Three small planet gears push this part round, and it turns the pinion of the next stage in a robot joint. Peak torque is 16.2 N m, which is 0.56 kN on each planet pin.

Zero is the front face, and the planets' washers run on the rear face at 3 mm. The pins are 4 mm h5, 11.8 mm long, on a 19.2 mm circle from 0°, and stand 9.1 mm out of the rear face. They must be firm here; a keeper slips over their far ends, so their positions matter to 0.02 mm. The keeper's three legs stand on the rear face, with M2 threads on a 21 mm circle from 60°, screwed from the front. The pinion ends in a 15-tooth spline, module 0.7, shift +0.3, 11.42 mm over its tips, to be pressed in. Another part turns 0.4 mm in front of this one. Keep within 32 mm diameter.

A flat disc does all of this, so it is cut from 3 mm 42CrMo4 plate, 27 mm across. The plate is bought already tempered and needs no heat treatment afterwards, so the holes stay where they are reamed.

The pin seats are 3.98 mm, a 0.02 mm press. They are reamed from the rear in the same set-up as the pilot for the spline broach, which holds the 0.02 mm position zone. Each seat stops 0.3 mm short of the front face and leaves a 3.4 mm hole, so a pin is pressed to a stop and can't come through toward the neighbour.

The centre is broached to the pinion's own tooth form, with a 9.8 mm bore between the grooves. With only 0.4 mm free in front, the M2 screws are countersunk and their heads lie 0.1 mm below the face.

The model, in build123d:

```python
"""Input carrier."""

import math
from collections import namedtuple
from build123d import *

EDGE = 0.2
PRESS = 0.02
CLEARANCE = {2: 2.2, 2.5: 2.7, 3: 3.4}
Holes = namedtuple("Holes", "circle count start d")
CARRIER_SCREWS = Holes(21, 3, 60, 2)
Ring = namedtuple("Ring", "bore d width")
Stage = namedtuple("Stage", "module sun planet ring face backlash needles race_d washer hub_d pin_l spline_d spline_bore")
INPUT = Stage(0.4, 12, 36, 84, 6, 0.06, Ring(4, 7, 7), 7.01, Ring(4.1, 8, 0.3), 10, 11.8, 5.3, 4.3)  # race G6, for pins h5
OUTPUT = Stage(0.7, 15, 30, 75, 12, 0.05, Ring(6, 9, 10), 9.02, Ring(6.1, 12, 1.2), 14.5, 22, 11.4, 9.8)  # race F6, for pins m6
PLANETS = 3
SHIFT = 0.3
PRESSURE_ANGLE = 20
INPUT_PINS, OUTPUT_PINS = (Holes(s.module * (s.sun + s.planet), PLANETS, 0, s.needles.bore) for s in (INPUT, OUTPUT))
INPUT_PIN_SEAT = INPUT_PINS.d - PRESS  # stock undersize reamer for pressed pins
PIN_LEDGE, PIN_LEDGE_T = 0.3, 0.3  # the step that stops a pin at the end of a through hole
CARRIER_T = 3
CARRIER_D = 27
HEAD_SUNK = 0.1
SIDE_HEAD_D = 3.6
BASE = (Align.CENTER, Align.CENTER, Align.MIN)


def polar(radius, angle):
    return radius * math.cos(math.radians(angle)), radius * math.sin(math.radians(angle))


def around(holes):
    return PolarLocations(holes.circle / 2, holes.count, holes.start)


def level(z):
    return Plane.XY.offset(z)


def toothed(module, teeth, shift, thinning, radii, first=0):
    """Involute teeth. radii: bottom of the gap, start and end of the flank, top of the tooth."""
    alpha = math.radians(PRESSURE_ANGLE)
    base = module * teeth / 2 * math.cos(alpha)
    bottom, start, end, top = radii

    def half_angle(r):
        roll = math.acos(min(base / r, 1))
        thickness = math.pi / 2 + 2 * shift * math.tan(alpha) - thinning / module
        return math.degrees(thickness / teeth + math.tan(alpha) - alpha - math.tan(roll) + roll)

    with BuildSketch() as outline:
        with BuildLine():
            for k in range(teeth):
                middle, step = first + k * 360 / teeth, 360 / teeth
                rise, fall = ([polar(r, middle + side * half_angle(r)) for r in (start, (start + end) / 2, end)] for side in (-1, 1))
                ThreePointArc(*rise)
                ThreePointArc(rise[-1], polar(top, middle), fall[-1])
                ThreePointArc(*fall[::-1])
                ThreePointArc(fall[0], polar(bottom, middle + step / 2), polar(start, middle + step - half_angle(start)))
        make_face()
    return outline.sketch


def spline_outline(stage, play=0):
    """A sun's own teeth, shortened, are the spline that drives it: this is the hole for them."""
    return toothed(stage.module, stage.sun, SHIFT, stage.backlash / 2 - play, [stage.spline_bore / 2] * 2 + [stage.spline_d / 2] * 2)


with BuildPart() as carrier:
    Cylinder(CARRIER_D / 2, CARRIER_T, align=BASE)
    extrude(spline_outline(OUTPUT), CARRIER_T, mode=Mode.SUBTRACT)
    with Locations(level(CARRIER_T)), around(INPUT_PINS):
        Hole(INPUT_PINS.d / 2 - PIN_LEDGE)
        CounterSinkHole(INPUT_PIN_SEAT / 2, INPUT_PINS.d / 2 + EDGE, CARRIER_T - PIN_LEDGE_T, 90)
    with around(CARRIER_SCREWS), Locations(Rot(180, 0, 0)):
        CounterSinkHole(CLEARANCE[CARRIER_SCREWS.d] / 2, SIDE_HEAD_D / 2 + HEAD_SUNK, CARRIER_T, 90)

result = carrier.part
```
